- Hollow pivot on the cable side of a robot's elbow. A reducer on the other side locates the joint.
- Datum: outer face of the arm's cheek, which is 10 mm thick, with a 62 mm bore and six M4 threads on 72.
- Measured inward from the datum, a 60 mm lip seal runs from 12 to 19 mm and a 60 mm bore bearing from 19 to 29 mm.
- Six cables, a 13 mm bundle, pass through and twist as the elbow turns 220°.
- If the elbow hits its stop, the bearing may push sideways with up to 8 kN.
- Water must not creep in along the bearing's bore.
- 300 a year.

Since the reducer already locates the elbow, this pivot must follow the bearing and not fight it. Its pilot is therefore 0.3 mm smaller than the 62 mm bore. The bearing centres it before the six screws are tightened.

It's turned from 6061 and hard anodised, so that the seal's lip has a hard track. The journal is 59.92 mm across, which allows for the coating and lets the bearing slide on. An O-ring in a groove under the middle of the bearing stops water and keeps the inner ring from creeping.

The 52 mm bore gives the cable bundle room to move, and its mouths are chamfered. That leaves a wall of about 4 mm. With 8 kN at the bearing's middle, 24 mm from the flange, the tube sees 192 N m, or 21 MPa. The flange is 82 mm across and 5 mm thick.

The six screws alone don't hold the sleeve in place against 8 kN. At class 8.8 they clamp with about 4 kN each and, at a friction of 0.15, hold 3.6 kN sideways. A hard hit on the stop would shift the sleeve by up to 0.15 mm, until its pilot met the bore, and it would then fight the reducer. The gap round the pilot is therefore filled with a slow two-part epoxy, which sets once the bearing has centred the sleeve and the screws are tight; until then the elbow stays still. Even if the epoxy takes all 8 kN, on 61.7 by 7.5 mm, it sees 17 MPa, and such epoxies stand 50 MPa or more.

The epoxy is spread about 0.2 mm thick on the pilot, just enough to fill the 0.15 mm gap, and not in the bore, so that the bore's mouth wipes any excess outward, away from the seal and the bearing. The pilot, but not the flange, is waxed first, so that a puller behind the sleeve's inner end can draw it out for service. The old epoxy and sealant are then cleaned off. The sleeve goes back with fresh epoxy, flange sealant and sealing thread lock, as water could otherwise creep in under the flange and along the screws, and the bearing centres it again before the screws are tightened.

CAD program (build123d, mm):

```python
"""Elbow sleeve."""

import math
from typing import NamedTuple
from build123d import *

UPPER = 450
LEAD_IN = 0.5
COATED_PLAY, SLEEVE_FLOAT, CORD = 0.08, 0.3, 1.5  # a cable sleeve's journal is under size by its hard coat and its play; its pilot floats, so that its bearing centres it; O-ring cord
PITCH = {3: 0.5, 4: 0.7, 5: 0.8, 6: 1, 8: 1.25}
CLEAR = {3: 3.4, 4: 4.5, 5: 5.5, 6: 6.6, 8: 9}
CHEEK_IN = 66
CHEEK_FLOOR = 76
HUB_HALF = 64
J3_BEARING = (60, 78, 10)
J3_FAR_SEAL = (60, 80, 7)


def polar(r, angle):
    return r * math.cos(math.radians(angle)), r * math.sin(math.radians(angle))


def ring(pcd, count, start=0):
    return [polar(pcd / 2, start + 360 * k / count) for k in range(count)]


def top(z):
    return Plane((0, 0, z), (1, 0, 0), (0, 0, 1))


def side(y, x=0, z=0, along=(1, 0, 0), out=None):
    """A face across a pitch axis; it looks away from the middle of the arm unless out says otherwise."""
    return Plane((x, y, z), along, (0, out or math.copysign(1, y), 0))


class Holes(NamedTuple):
    """Like holes in one face. kind: drill, tap or ream; blind ones end in the drill's point; sink: a counterbore's diameter and depth; fine: a fine pitch; mouth: a countersink's diameter."""
    at: Plane
    spots: list
    d: float
    depth: float
    kind: str = "drill"
    blind: bool = False
    sink: tuple = None
    fine: float = 0
    mouth: float = 0

    @property
    def pitch(self):
        return self.fine or PITCH.get(self.d, 0)

    @property
    def drill(self):
        return {"drill": self.d, "tap": round(self.d - self.pitch + 0.01, 1), "ream": round(self.d - (0.2 if self.d < 13 else 0.5), 1)}[self.kind]

    @property
    def drilled(self):
        return self.depth + self.blind * {"drill": 0, "tap": 3 * self.pitch, "ream": 1}[self.kind]


def taps(at, spots, d, depth, blind=False):
    return Holes(at, spots, d, depth, "tap", blind)


def turned(points, at=Plane.XY):
    """The body of revolution of (radius, height) corners about the plane's normal; a third number rounds or, if negative, chamfers that corner."""
    with BuildPart() as body:
        with BuildSketch(Plane.XZ):
            add(outline(points))
        revolve(axis=Axis.Z)
    return at.location * body.part


def outline(points):
    with BuildSketch() as shape:
        make_face(Wire.make_polygon([p[:2] for p in points]).edges())
        for x, y, size in (p for p in points if len(p) > 2):
            corner = shape.vertices().sort_by_distance((x, y, 0))[0]
            fillet(corner, size) if size > 0 else chamfer(corner, -size)
    return shape.sketch


def cut(*bodies):
    add(list(bodies), mode=Mode.SUBTRACT)


def drill(*groups):
    for g in groups:
        mouth = [(g.mouth / 2, 0), (g.d / 2, (g.d - g.mouth) / 2)] if g.mouth else [(g.d / 2, 0)]
        points = [(0, 0)] + ([(g.sink[0] / 2, 0), (g.sink[0] / 2, -g.sink[1]), (g.d / 2, -g.sink[1])] if g.sink else mouth) + [(g.d / 2, -g.depth)]
        if g.blind and g.kind != "drill":
            points += [(g.drill / 2, -g.depth), (g.drill / 2, -g.drilled)]
        tool = turned(points + [(0, -g.drilled - 0.3 * g.drill * g.blind)])
        cut(*[g.at.location * Pos(x, y) * tool for x, y in g.spots])


J3_DEEP = J3_FAR_SEAL[2] + J3_BEARING[2]
J3_SLEEVE = (J3_BEARING[0], 62, 82, 5, 52, CHEEK_FLOOR - HUB_HALF + J3_DEEP, 72, 6, 4)


def cheek(y):
    return side(y, 0, UPPER, (0, 0, -1))


J3_SLEEVE_TAPS = taps(cheek(CHEEK_FLOOR), ring(*J3_SLEEVE[6:8], 180 / J3_SLEEVE[7]), J3_SLEEVE[8], CHEEK_FLOOR - CHEEK_IN)


class Round(NamedTuple):
    """A turned piece: (radius, height) corners of its outside and of its inside, both from the bottom up; grooves (radius, low, high), flutes (radius, height, arc radius) and holes."""
    outside: list
    inside: list
    holes: tuple = ()
    grooves: tuple = ()
    flutes: tuple = ()


def clearance(g, at, depth, sink=None):
    return Holes(at, g.spots, CLEAR[g.d], depth, sink=sink)


C = -LEAD_IN
CORD_DEPTH = 0.78 * CORD


def sleeve(sizes, screws, bearing, *more):
    """Hard anodised for its lip seal and its bearing. An O-ring under the bearing's floating inner ring seals that seat and keeps the ring from creeping."""
    journal, seat, flange, thick, hole, reach = sizes[:6]
    r, step, middle = (journal - COATED_PLAY) / 2, (seat - SLEEVE_FLOAT) / 2, bearing[2] / 2 - reach
    return Round([(r, -reach, C), (r, 1 - screws.depth), (step, 1 - screws.depth + step - r), (step, 0), (flange / 2, 0), (flange / 2, thick, C)],
                 [(hole / 2, -reach, -0.8), (hole / 2, thick, -1.5)], [clearance(screws, top(thick), thick), *more], [(journal / 2 - CORD_DEPTH, middle - 1, middle + 1)])


ELBOW_SLEEVE = sleeve(J3_SLEEVE, J3_SLEEVE_TAPS, J3_BEARING)  # epoxy, undrawn, sets round its waxed pilot once the bearing has centred it, and holds it there when the elbow hits its stop
sizes = ELBOW_SLEEVE

with BuildPart() as piece:
    with BuildSketch(Plane.XZ):
        add(outline(sizes.outside + sizes.inside[::-1]))
        for r, low, high in sizes.grooves:
            with Locations((r, low)):
                Rectangle(10, high - low, align=Align.MIN, mode=Mode.SUBTRACT)
        for r, z, arc in sizes.flutes:
            with Locations((r + arc, z)):
                Circle(arc, mode=Mode.SUBTRACT)
    revolve(axis=Axis.Z)
    drill(*sizes.holes)

result = piece.part
```
